- Job: one of four feet on which a 1.6 kg quadcopter lands.
- It lies flat against the side of a 13 mm square aluminium arm. Datum: the arm's centre line, at the innermost screw; x runs outward, y up.
- Three M3 screws come through from a plate on the arm's other side, at (0, 8.12), (22.5, 8.12) and (15, −8.12). They touch the top and bottom of the arm. Nothing behind the leg may need a spanner.
- The ground is at y = −73.5.
- A wide stance is wanted.
- The tip takes a 30 N knock from any horizontal direction.
- Students replace it with a screwdriver.
- Outdoors, 0 to 40 °C; 4,000 a year.

The knock across the flat side sets the thickness. Just below the arm the leg is 18 mm wide, and 30 N acts 63.5 mm lower. In 4 mm polycarbonate that gives 1,905 / 48 = 40 MPa, against about 60 for the material; 3 mm would see 71 MPa. Along the arm the same knock gives only 9 MPa.

It is routed from flat sheet, with every corner at 4.5 mm radius, including the inner one where the leg leaves its head. The leg tapers from 18 to 12.5 mm at the toe, since the bending falls off toward the ground. Its outer edge runs straight down at x = 28.5, beyond the last screw, for a wide stance.

The three holes are 4 mm, for brass M3 inserts as long as the sheet is thick. They spare the student a nut, and spread a screw's worst side load of 30 × 73.5 / 7.5 = 294 N over 16 mm², or 18 MPa.

CAD program (CadQuery, mm):

```python
"""Leg."""

import cadquery as cq

ARM_SIDE = 13
ARM_TOP = 80
ARM_MID = ARM_TOP - ARM_SIDE / 2
M3 = 3
LEG = 4
INSERT_D = 4  # M3 heat-set insert, as long as the leg is thick
COAT_ROOM = 0.12  # on each side of an arm, for its powder coat
FIN_GRIP = (ARM_SIDE + M3) / 2 + COAT_ROOM  # the three screws lie on the coated tube, so that the leg and the plate on the arm's other side can't rock
FIN_SCREWS = ((0, FIN_GRIP), (22.5, FIN_GRIP), (15, -FIN_GRIP))
FIN_INNER = -5
FIN_OUTER = 28.5
FIN_SHOULDER = 12.5
FIN_KNEE = ((FIN_INNER, -6), (9.5, -9))
FIN_CORNER = 4.5
LEG_TOE, LEG_CROTCH = 16, (10.5, -10)


leg = (
    cq.Workplane("XY")
    .polyline([(FIN_INNER, FIN_SHOULDER), FIN_KNEE[0], LEG_CROTCH, (LEG_TOE, -ARM_MID),
               (FIN_OUTER, -ARM_MID), (FIN_OUTER, FIN_SHOULDER)])
    .close()
    .extrude(LEG)
    .edges("|Z")
    .fillet(FIN_CORNER)
    .faces(">Z")
    .workplane(origin=(0, 0, 0))
    .pushPoints(FIN_SCREWS)
    .hole(INSERT_D)
)

result = leg
```
